A 240 kg robot arm hangs under the tip of a sheet-steel boom. Please design the seat that it bolts to. Datum is the arm's upright axis and the underside of the boom's floor; x points to the boom's tip.

- The floor is 8 mm sheet, about 420 mm wide here. It ends at x 195, with its corners cut off from (90, ±204) to (195, ±99). It has a 60 mm hole on the axis.
- The arm's flange is 390 mm square with 30 mm corners. It has four M16 bolts at (±161, ±161), which come from below and enter 17 mm.
- Two 8 mm dowels at (181, −138) and (−181, 138).
- A 10 mm wire conduit with a 44 mm rubber bush passes on the axis.

Allow 2,000 Nm of tilting in any direction. 20 a year.

Thin floor sheet cannot hold M16 threads or stay flat, so the arm gets a solid pad welded under it. It has the flange's own outline, 390 mm square with clipped corners, so the whole flange bears.

The pad is S235, cut from 25 mm plate. After welding, its face is milled down to 22 mm, and bolt and dowel holes are finished in the same set-up. That squares the arm to the boom whatever the welds have pulled. The threads go right through and leave 5 mm beyond the bolts' ends.

Tilting over a diagonal is worst. It puts 2,000/(2 × 0.228) = 4.4 kN on one bolt, and the arm's weight adds 0.6 kN. The two front bolts lie about 20 mm outside the floor's cut corners, so the pad carries them as a short overhang. At 22 mm thick it takes that easily. A 44 mm hole seats the conduit's bush.

The part in build123d (millimetres):

```python
"""Arm pad."""

from functools import cache
from build123d import *

def grid_of(us, vs):
    return [(u, v) for u in us for v in vs]


def both(size, middle=0):
    return (middle - size, middle + size)


ARM_PAD, ARM_PAD_T, ARM_PAD_CORNER, DOWEL = 390, 22, 30, 8
ARM_BOLTS, ARM_DOWELS = grid_of(both(161), both(161)), [(181, 138), (-181, -138)]
PORT_D = 44
HIGH = (Align.CENTER, Align.CENTER, Align.MAX)
CUT = Mode.SUBTRACT


def seats(way, level, points=((0, 0),), frame=Location()):
    """Places on a face that looks along way ("+X" to "-Z") at that level; points give the other two coordinates."""
    k = "XYZ".index(way[1])
    normal = [(-1 if way[0] == "-" else 1) * (i == k) for i in range(3)]
    return [frame * Location(Plane((*p[:k], level, *p[k:]), (0, 1, 0) if k == 0 else (1, 0, 0), normal)) for p in points]


def lifted(places, height):
    return [place * Pos(0, 0, height) for place in places]


def drill(places, d, depth, above=0):
    with Locations(*lifted(places, above)):
        Cylinder(d / 2, depth + above, align=HIGH, mode=CUT)


def outline(points, radius=0):
    """A sketch of a polygon, with its corners rounded to one radius or to a radius each."""
    with BuildSketch() as sketch:
        with BuildLine():
            Polyline(*points, close=True)
        make_face()
        for point, r in zip(points, radius if isinstance(radius, (list, tuple)) else [radius] * len(points)):
            if r:
                fillet(sketch.vertices().sort_by_distance((*point, 0))[0], r)
    return sketch.sketch


def slab(axis, span, points, radius=0, mode=Mode.ADD):
    """A polygon in the other two coordinates, extruded along the axis over span."""
    plane = {"X": Plane.YZ.offset(span[0]), "Y": Plane.XZ.offset(-span[0]), "Z": Plane.XY.offset(span[0])}[axis]
    extrude(plane * outline(points, radius), amount=span[1] - span[0], dir=[k == axis for k in "XYZ"], mode=mode)


def clipped(flats, corner):
    """A square with its corners cut off."""
    a, b = flats / 2, flats / 2 - corner
    return [(a, b), (b, a), (-b, a), (-a, b), (-a, -b), (-b, -a), (b, -a), (a, -b)]


@cache
def make_arm_pad():
    with BuildPart() as part:
        slab("Z", (-ARM_PAD_T, 0), clipped(ARM_PAD, ARM_PAD_CORNER))
        drill(seats("+Z", 0, ARM_BOLTS), 16, ARM_PAD_T)
        drill(seats("+Z", 0), PORT_D, ARM_PAD_T)
        drill(seats("+Z", 0, [(x, -y) for x, y in ARM_DOWELS]), DOWEL, ARM_PAD_T)
    return part.part


result = make_arm_pad()
```
